- Speeds up the governor of a spring movement: four turns of the governor for each turn of this wheel.
- Governor pinion: 12 teeth, module 0.5, pressure angle 20 degrees, profile shift +0.3, 15 mm away. Its teeth run from 2.8 to 6.5 above the bottom plate.
- Own arbor: a 3.05 steel seat, 1.8 long, that starts at height 3.5 on the end of a 7.3 pinion.
- Nearest obstacle: a brake finger, which comes within 14.0 of this axis.
- Torque: 4 N mm running, 17 if the spring is overwound.
- 300 to 420 rpm, in steps of start and stop; it should get up to speed quickly.
- 200 a year, greased.

Four to one on 12 teeth gives 48 teeth, and a shift of -0.3 balances the pinion's, so the axes stay 15 apart. The wheel measures 24.7 over its tips and clears the brake finger by about 1.6 mm.

The load is slight: 17 N mm at a 12 mm radius is 1.4 N on the teeth. A 1.5 mm sheet of brass C260 is plenty, and at height 3.5 it lies well inside the pinion's length. The 3 mm bore presses on the 3.05 seat, and the pinion's end squares the wheel up.

Five 6 mm holes take out almost a third of the disc, so it starts more quickly. They leave a rim of 1.7 below the teeth and webs of 1.6 between them.

The blank and its holes are laser-cut. The bore is then reamed and the teeth are hobbed on it, so they run true to the arbor.

The model, in CadQuery:

```python
"""Third wheel."""

import math
import cadquery as cq


def polar(r, angle, at=(0, 0)):
    return (at[0] + r * math.cos(math.radians(angle)), at[1] + r * math.sin(math.radians(angle)))


SHEET = 1.5
MODULE, SHIFT, BACKLASH, PRESSURE_ANGLE = 0.5, 0.3, 0.05, 20
THIRD_TEETH = 48
WHEEL_SEAT_D = 3


def gear_outline(teeth, shift):
    """Involute teeth; one stands on +x."""
    pitch_r, alpha = MODULE * teeth / 2, math.radians(PRESSURE_ANGLE)
    base, tip, root = pitch_r * math.cos(alpha), pitch_r + MODULE * (1 + shift), pitch_r - MODULE * (1.25 - shift)
    involute = lambda r: math.tan(a := math.acos(min(base / r, 1))) - a
    thick = MODULE * (math.pi / 2 + 2 * shift * math.tan(alpha)) - BACKLASH
    half = lambda r: math.degrees(thick / (2 * pitch_r) + involute(pitch_r) - involute(r))
    low = max(base, root)
    mid = (low + tip) / 2

    outline = cq.Workplane("XY").moveTo(*polar(root, -half(low)))
    for k in range(teeth):
        a = k * 360 / teeth
        if low > root:
            outline = outline.lineTo(*polar(low, a - half(low)))
        outline = (
            outline.threePointArc(polar(mid, a - half(mid)), polar(tip, a - half(tip)))
            .threePointArc(polar(tip, a), polar(tip, a + half(tip)))
            .threePointArc(polar(mid, a + half(mid)), polar(low, a + half(low)))
        )
        if low > root:
            outline = outline.lineTo(*polar(root, a + half(low)))
        outline = outline.threePointArc(
            polar(root, a + 180 / teeth), polar(root, a + 360 / teeth - half(low))
        )
    return outline.close()


def crossings(teeth):
    """Five holes that lighten a wheel."""
    return [(polar(teeth * MODULE * 0.27, 72 * k), round(teeth * MODULE / 4.2)) for k in range(5)]


outline = gear_outline(THIRD_TEETH, -SHIFT)
thickness = SHEET
holes = [((0, 0), WHEEL_SEAT_D), *crossings(THIRD_TEETH)]

piece = outline.extrude(thickness).faces(">Z").workplane(origin=(0, 0, 0))
for at, d in holes:
    piece = piece.pushPoints([at]).hole(d)

result = piece
```
